- Joins a round fume outlet to an axial fan on the back of a laser cutter.
- Datum: the fan's axis.
- Fan side: a flat finger guard on a frame 120 square, with an air opening of 116. Four M4 screws at ±52.5 in both directions pass through the part, guard and fan, and clamp them together.
- Outlet side: a steel tube, 125 outside and 122 inside, stands square on the part and is fixed to it all round.
- The screws' heads, 7 across, lie on the outlet side and must be reached with a key.
- Load: a tug on the hose, and the fan's vibration.
- The machine sells 300 a year, with one of these in each.

This is a flat plate with five holes, so it is laser-cut from 1.5 mm DC01, the same sheet as the tube that is welded to it. Both are powder-coated as one piece.

I make it 130 square. The fan's own 120 would leave the 125 tube overhanging by 2.5 on each side. At 130 there is a ledge of 2.5 outside the tube for the weld, even at the narrowest places.

The centre hole is 116, like the fan's opening, so no edge stands in the air. The four holes are 4.5, a normal clearance for M4. They lie 74 from the axis, which leaves about 8 between a screw's head and the tube for the key. The corners have a radius of 8, since people reach behind the machine.

The part in build123d (millimetres):

```python
"""Duct flange."""

from build123d import *

SHEET = 1.5  # the plate's thickness
CLEAR = {3: 3.4, 4: 4.5, 5: 5.5, 6: 6.6, 8: 9}  # ISO 273, medium


def grid(us, vs):
    return [(u, v) for u in us for v in vs]


def both(offset, middle=0):
    return (middle - offset, middle + offset)


FAN_BOX = (160, 130, 50)
FAN_SCREWS = grid(both(52.5), both(52.5))
FAN_HOLE = 116


def level(z):
    """(x, y) at height z; depths count upward."""
    return Plane.XY.offset(z)


def push(sketch, plane, depth, mode=Mode.ADD):
    extrude(sketch.sketch, amount=depth, dir=plane.z_dir, mode=mode)


def slabs(plane, places, size, depth, radius=0, mode=Mode.ADD):
    with BuildSketch(plane) as sketch:
        with Locations(*places):
            RectangleRounded(*size, radius) if radius else Rectangle(*size)
    push(sketch, plane, depth, mode)


def bosses(plane, places, d, depth, mode=Mode.ADD):
    with BuildSketch(plane) as sketch:
        with Locations(*places):
            Circle(d / 2)
    push(sketch, plane, depth, mode)


def holes(plane, places, d, depth):
    bosses(plane, places, d, depth, Mode.SUBTRACT)


CENTRE = [(0, 0)]

with BuildPart() as flange:
    slabs(level(0), CENTRE, (FAN_BOX[1], FAN_BOX[1]), SHEET, 8)
    holes(level(0), CENTRE, FAN_HOLE, SHEET)
    holes(level(0), FAN_SCREWS, CLEAR[4], SHEET)

result = flange.part
```
